Two parallel rods guide the tooling plate of an air cylinder with 35 mm of stroke; 20,000 a year.
- Datum: the end that seats in the plate, in a recess 20.1 across and 2 deep. An M12 bolt enters it by 14.5 and is tightened to 17 N m.
- Two plain bushes, bore 20, lined with PTFE, span 49.5 to 99.5 from the datum when the slide is out, and 14.5 to 64.5 when it is in.
- The rod goes into the bushes with its far end first.
- Drawn in, the housing's rear face is at 101.5. The rod may reach 130, and must be held there while the bolt is tightened.
- Load: 82.5 N across when the plate is loaded in the middle, and at most 131 N when the load sits over one rod; both act 8 mm ahead of the datum.
- Nobody will grease it in use.

A soft lining lasts only on a hard, smooth rod: C45 bright bar, turned, ground to 19.95 and hard chromed.

At the bush mouth the greater load bends it by 131 × 57.5 / 780 = 9.7 MPa. The bushes set the diameter; strength would allow less.

The length is 117. Drawn in, 15.5 stand out behind the housing, with two flats 17 apart and 9 long for a spanner. That end is reduced to 19 and joined by a cone, so the edges of the flats never scrape the lining on the way in. The full diameter lasts to 106.6, which is 7 past the rear bush when the slide is out.

The seating end is ground in the same holding as the diameter. It is therefore square, and the bolt can't pull the rod askew. The M12 thread is 18 deep, with 4 mm of steel round it.

The part in CadQuery (millimetres):

```python
"""Guide rod. z = 0 is the end in the plate, ground square to the diameter; a cone keeps the spanner flats off the bushes' lining."""

import math
import cadquery as cq

BODY_L = 88
STROKE = 35
GUIDE_D = 20
LENGTH_IN = 109.5  # plate face to body rear, retracted
OVERHANG = 15.5  # guide rods beyond the body's rear, retracted
GUIDE_PLAY = 0.05
EDGE = 0.4
LEAD, LEAD_ANGLE = 0.5, 30  # lead-in for seals and bushes: radial size, angle to the axis
LEAD_L = LEAD / math.tan(math.radians(LEAD_ANGLE))
DRILL_POINT = 140  # floors of the blind holes
M12 = (12, 1.75, 10.2)
PLATE_T = 10
ROD_SEAT_DEEP = 2
GUIDE_TIP_D, GUIDE_TIP_L, GUIDE_FLATS_AF, GUIDE_FLATS_L = 19, 9.5, 17, 9  # the free end, which stands out behind the body when the slide is in
GUIDE_THREAD, GUIDE_DRILLED, GUIDE_MOUTH = 18, 22, 12.6
PLATE_Y = BODY_L - LENGTH_IN - STROKE
ROD_END_Y = PLATE_Y + PLATE_T - ROD_SEAT_DEEP
GUIDE_L = BODY_L + OVERHANG - STROKE - ROD_END_Y


def tan(degrees):
    return math.tan(math.radians(degrees))


def point_length(d):
    """Length of a drill's point."""
    return d / 2 / tan(DRILL_POINT / 2)


def stepped_hole(steps, mouth):
    """The room of a hole along +z from its mouth: steps are (diameter, depth), mouth is a 90 degree countersink."""
    first, (last, bottom) = steps[0][0], steps[-1]
    depth = (mouth - first) / 2
    points = [(0, 0), (mouth / 2, 0)]
    for d, deep in steps:
        points += [(d / 2, depth), (d / 2, deep)]
        depth = deep
    points.append((0, bottom + point_length(last)))
    return cq.Workplane("XZ").polyline(points).close().revolve(360, (0, 0, 0), (0, 1, 0))


r, tip, neck = (GUIDE_D - GUIDE_PLAY) / 2, (GUIDE_TIP_D - GUIDE_PLAY) / 2, GUIDE_L - GUIDE_TIP_L
thread = stepped_hole([(M12[0], GUIDE_THREAD), (M12[2], GUIDE_DRILLED)], GUIDE_MOUTH)
flats = (
    cq.Workplane("XY", origin=(0, 0, GUIDE_L))
    .rarray(1, GUIDE_FLATS_AF + GUIDE_D, 1, 2)
    .rect(GUIDE_D, GUIDE_D)
    .extrude(-GUIDE_FLATS_L)
)
rod = (
    cq.Workplane("XZ")
    .polyline([(0, 0), (r - EDGE, 0), (r, EDGE), (r, neck - LEAD_L), (tip, neck), (tip, GUIDE_L - LEAD_L), (tip - LEAD, GUIDE_L), (0, GUIDE_L)])
    .close()
    .revolve(360, (0, 0, 0), (0, 1, 0))
    .cut(thread)
    .cut(flats)
)

result = rod
```
